Water pressure tries to push a turning gear housing off its fixed neck. This cover closes the housing and stops that. Distances run from the housing's joint face toward the neck's foot.

Requirements:
- Bolt to the housing, 86 mm across, at four M6 points on a 105 mm circle. An O-ring lies in the housing's face.
- Hold back the bearing's outer ring, 72 mm, which stands 2 mm out of the housing. It takes 2.4 kN, but must never be clamped.
- Clear the neck, 56 mm across, which passes through and stands still. Its 76 mm shoulder lies at 15 mm.
- Keep road dust and wash water out with an O-ring, 55.5 x 2 mm, that rubs on the neck.
- Turn slowly through about 200°.
- Make 1,200 a year.

The load is 2.4 kN, or 0.6 kN for each of four M6 fasteners, so a 10 mm plate in A356 is enough. Sand casting gives the eared outline directly. A square edge, 10 mm deep, would drag on the sand as the pattern is lifted out, so the plate narrows toward the boss by 1.5°, or 0.26 mm a side. The joint face, the bore and the holes are machined, and the outside is painted.

A recess of 72.06 mm locates the cover on the bearing ring. It is 2.15 mm deep where the ring stands out by 2 mm. The 0.15 mm of float means that tightening the screws can't squeeze the bearing through its balls. The recess's floor, down to 62 mm across, carries the water's push.

The bore is 56.4 mm, which leaves 0.2 mm round the neck. The dust ring's groove lies from 5 to 7.7 mm, inside the plate's thickness. A 66 mm boss carries the narrow gap on to 14 mm, so dirt has 6.3 mm to travel before it meets the ring. It stops 1 mm short of the neck's shoulder.

The model, in FreeCAD:

```python
"""Housing cover. z = 0 is the housing's joint face, and the brief's distances run from it toward -z."""

import math
import FreeCAD as App
import Part
from FreeCAD import Vector

CHAMBER_R = 43
COVER_T, COVER_BOLT_R, COVER_BOLT_ANGLE, EAR_R = 10, 52.5, -31, 7.5
COVER_BOSS_R = 33
COVER_BOSS_Z = -14
SAND_DRAFT = 1.5
SAND_SLOPE = math.tan(math.radians(SAND_DRAFT))
M6_CLEAR = 6.6
THRUST_Z = -2
DUST_GROOVE = (29.7, -7.7, -5)
END_FLOAT = 0.15  # so that the cover never clamps the bearings through their balls
COVER_BORE = [(36.4, 0), (36.03, -0.4), (36.03, THRUST_Z - END_FLOAT), (31, THRUST_Z - END_FLOAT), (31, -2.8), (28.2, -2.8), (28.2, COVER_BOSS_Z)]
EAR_FILLET = 4


def polar(radius, angle):
    return Vector(radius * math.cos(math.radians(angle)), radius * math.sin(math.radians(angle)), 0)


COVER_BOLTS = [polar(COVER_BOLT_R, COVER_BOLT_ANGLE + 90 * k) for k in range(4)]
# The directions that the two sides of each ear face, counterclockwise
EAR_SIDES = [
    (-90 + SAND_DRAFT, COVER_BOLT_ANGLE + 90),
    (COVER_BOLT_ANGLE, COVER_BOLT_ANGLE + 180),
    (90 + SAND_DRAFT, COVER_BOLT_ANGLE + 270),
    (COVER_BOLT_ANGLE + 180, 270 - SAND_DRAFT),
]


def filled(points):
    """The corners closed on the axis."""
    return [(0, points[0][1]), *points, (0, points[-1][1])]


def fillet_turn(reach):
    """The angle about the axis from a side's normal to its fillet's centre; reach is the side's distance from the axis."""
    return math.degrees(math.acos((reach + EAR_FILLET) / (CHAMBER_R + EAR_FILLET)))


def arc(centre, radius, start, end):
    return [centre + polar(radius, a) for a in (start, (start + end) / 2, end)]


def cover_wire(inset, z):
    """The outline, which the housing shares. Three of its ears run on toward x = 0, where the housing's mould parts, so that the housing leaves the sand."""
    pieces = []
    leave = -fillet_turn(0)
    for k, (start, end) in enumerate(EAR_SIDES):
        bolt = COVER_BOLTS[k]
        enter = start + fillet_turn(bolt.dot(polar(1, start)) + EAR_R)
        pieces.append(arc(Vector(0, 0, 0), CHAMBER_R - inset, leave, enter))
        pieces.append(arc(polar(CHAMBER_R + EAR_FILLET, enter), EAR_FILLET + inset, enter + 180, start + 180))
        pieces.append(arc(bolt, EAR_R - inset, start, end))
        reach = bolt.dot(polar(1, end)) + EAR_R
        if k == 3:
            # the last ear ends square on x = 0
            normal = polar(1, end)
            pieces.append([Vector(-inset, (reach - inset + inset * normal.x) / normal.y, 0)])
            end, reach = 360, 0
        leave = end - fillet_turn(reach)
        pieces.append(arc(polar(CHAMBER_R + EAR_FILLET, leave), EAR_FILLET + inset, end + 180, leave + 180))

    edges = []
    last = pieces[-1][-1]
    for piece in pieces:
        if last.distanceToPoint(piece[0]) > 1e-6:
            edges.append(Part.LineSegment(last, piece[0]).toShape())
        if len(piece) == 3:
            edges.append(Part.Arc(*piece).toShape())
        last = piece[-1]
    wire = Part.Wire(edges)
    wire.translate(Vector(0, 0, z))
    return wire


# narrows toward the boss, so that the pattern leaves the sand
cover = Part.makeLoft([cover_wire(0, 0), cover_wire(COVER_T * SAND_SLOPE, -COVER_T)], True, True)

boss = Part.makeCone(COVER_BOSS_R - 1, COVER_BOSS_R, -COVER_T - COVER_BOSS_Z, Vector(0, 0, COVER_BOSS_Z))
boss = boss.makeFillet(1, [e for e in boss.Edges if abs(e.CenterOfMass.z + COVER_T) < 0.01])
cover = cover.fuse(boss).removeSplitter()

bore_points = [Vector(r, 0, z) for r, z in filled(COVER_BORE)]
bore = Part.Face(Part.makePolygon(bore_points + bore_points[:1])).revolve(Vector(0, 0, 0), Vector(0, 0, 1), 360)
cover = cover.cut(bore)

groove_r, groove_low, groove_high = DUST_GROOVE
cover = cover.cut(Part.makeCylinder(groove_r, groove_high - groove_low, Vector(0, 0, groove_low)))

for bolt in COVER_BOLTS:
    cover = cover.cut(Part.makeCylinder(M6_CLEAR / 2, COVER_T, bolt - Vector(0, 0, COVER_T)))

result = cover
Part.show(result)
```
